We need 4,000 trailing arms a year, each for one sprung drive wheel of a 97 kg delivery robot. Distances are rearward, then up, from the pivot's axis.

The pivot is a pin in two flanged bronze bushes, 22 mm outside and 8 mm long. Between its shoulders it leaves 22.2 mm for the arm, two 1.5 mm flanges and 0.2 mm of float. The axle lies at (96, 32.5). Its fixed stub is 17 mm thick with flats 14 mm apart, top and bottom, and a cap with two M6 screws, 17.5 mm either side and tightened to 5 N m, clamps it from below. A spring seat 32 mm across stands over the axle at height 54, with a central M4 screw.

Two 16 mm rubber buffers at 156 stop the arm at 8 degrees each way; their faces are at heights 43 and 106. At worst the tyre pushes up with 475 N, 47 mm outboard of the arm.

The shape is a side view with one thickness, so it is laser-cut from 20 mm plate in S235. Both faces are then milled to 19 mm, the width that flanges and float leave. The bush bore and the axle's notch are finished square to those faces, as they set the wheel's alignment. The blank has the bore at 21 mm, as one cut at the full 22 mm would leave nothing to finish.

The notch opens downward and is 17.04 mm wide, so the wheel goes in from below. The lobes beside it end 0.7 mm above the stub's lower flat, so the cap clamps the stub and not the arm. Each lobe has an M6 thread 15 mm deep.

Behind the axle a tail 17 mm high runs between the buffers; its two edges are set to meet them at 8 degrees. On the upper buffer it feels 475 × 96 / 156 = 292 N. Over the notch that is 292 N × 60 mm = 17.5 N m on a bridge 14.5 mm high, weakened by the seat's M4 thread: about 33 MPa. The cap's screws bend the bridge more. At 5 N m each pulls with about 5 / (0.2 × 0.006) = 4,200 N, 15.1 mm outside the middle of its half of the stub's flat: 63 N m, or 120 MPa. Together that is about 153 MPa, and S235 of this thickness yields at 225 MPa.

The part in CadQuery (millimetres):

```python
"""Swing arm. In side view: x runs rearward from the axle and y up from the floor, so the pivot's axis is at (-96, 50). The tail meets a buffer each way. The blank has stock on its faces, in the bush bore and in the axle's notch."""

from math import cos, radians, sin
import cadquery as cq

SIDES = (-1, 1)
PY = (0, 1, 0)
NY = (0, -1, 0)
PITCH = {3: 0.5, 4: 0.7, 5: 0.8, 6: 1.0, 10: 1.5}


def pair(x, y=0):
    return [(s * x, y) for s in SIDES]


CHASSIS_Z = 80
CHASSIS_T = 5
DECK_Z = 181
CHASSIS_TOP = CHASSIS_Z + CHASSIS_T
WHEEL_D = 165
AXLE_Z = WHEEL_D / 2
STUB_D = 17
STUB_FLATS = 14
ARM_PLATE = 20
ARM_T = 19
PIVOT_Y = -96
PIVOT_Z = 50
PIVOT_R = 17
SWING = 8
ARM_TOP, ARM_TAIL_Y = 104, 84
LOBE = 26
CAP_GAP = 0.7
CAP_SCREW_Y = 17.5
NOTCH_PLAY = 0.04
NOTCH_R = 2
BUSH_D = 22
BUFFER_Y, BUFFER_D, BUFFER_H, BUMP_H = 60, 16, 8, 25  # the arm's tail swings between a buffer on the chassis and one under the deck
SPRING_D = 30


def polar(centre, radius, angle):
    return centre[0] + radius * cos(radians(angle)), centre[1] + radius * sin(radians(angle))


def rod(d, length, at, way):
    return cq.Workplane(cq.Plane(origin=at, normal=way)).circle(d / 2).extrude(length)


NOTCH_W, NOTCH_Z, LOBE_Z = STUB_D + NOTCH_PLAY, AXLE_Z + STUB_FLATS / 2, AXLE_Z - STUB_FLATS / 2 + CAP_GAP
CAP_THREAD, SEAT_THREAD, BLANK_STOCK = 15, 8, 0.5


def at_buffer(z, swing):
    """The height of the face of the arm's tail that meets the end of a buffer, at z, after that swing."""
    lever = BUFFER_Y - PIVOT_Y + BUFFER_D / 2 - 0.5
    return PIVOT_Z + (z - PIVOT_Z) * cos(radians(swing)) - lever * sin(radians(swing))


TAIL_Z, TAIL_TOP = at_buffer(CHASSIS_TOP + BUFFER_H, -SWING), at_buffer(DECK_Z - BUMP_H, SWING)


def arm_threads():
    """Size, depth, mouth and way of the threads for the axle's cap and the spring's seat."""
    return [*((6, CAP_THREAD, (y, LOBE_Z, ARM_T / 2), PY) for y, _ in pair(CAP_SCREW_Y)), (4, SEAT_THREAD, (0, ARM_TOP, ARM_T / 2), NY)]


blank = False

stock, thick = (BLANK_STOCK, ARM_PLATE) if blank else (0, ARM_T)
half, roof, seat = NOTCH_W / 2 - stock, NOTCH_Z - stock, SPRING_D / 2 + 5
boss = [polar((PIVOT_Y, PIVOT_Z), PIVOT_R, a) for a in (120, 215, 310)]
outline = [
    (-LOBE - 8, LOBE_Z), (-half, LOBE_Z), (-half, roof), (half, roof), (half, LOBE_Z), (LOBE, LOBE_Z), (LOBE, LOBE_Z + 12), (LOBE + 16, TAIL_Z), (ARM_TAIL_Y, TAIL_Z),
    (ARM_TAIL_Y, TAIL_TOP), (seat + 18, TAIL_TOP), (seat, ARM_TOP), (-seat - 10, ARM_TOP),
]

part = (
    cq.Workplane("XY", origin=(0, 0, (ARM_T - thick) / 2))
    .moveTo(*boss[0])
    .threePointArc(boss[1], boss[2])
    .polyline(outline, includeCurrent=True)
    .close()
    .extrude(thick)
)
part = part.edges("|Z").filter(lambda e: e.Center().y > PIVOT_Z + PIVOT_R and abs(e.Center().x) > NOTCH_W).fillet(3)
part = part.edges("|Z").filter(lambda e: abs(e.Center().x) < NOTCH_W and abs(e.Center().y - roof) < 0.01).fillet(NOTCH_R)
part = part.faces(">Z").workplane(origin=(PIVOT_Y, PIVOT_Z, 0)).hole(BUSH_D - 2 * stock)

if not blank:
    for size, depth, at, way in arm_threads():
        part = part.cut(rod(size, depth, at, way)).cut(rod(size - PITCH[size], depth + 3 * PITCH[size], at, way))

result = part
```
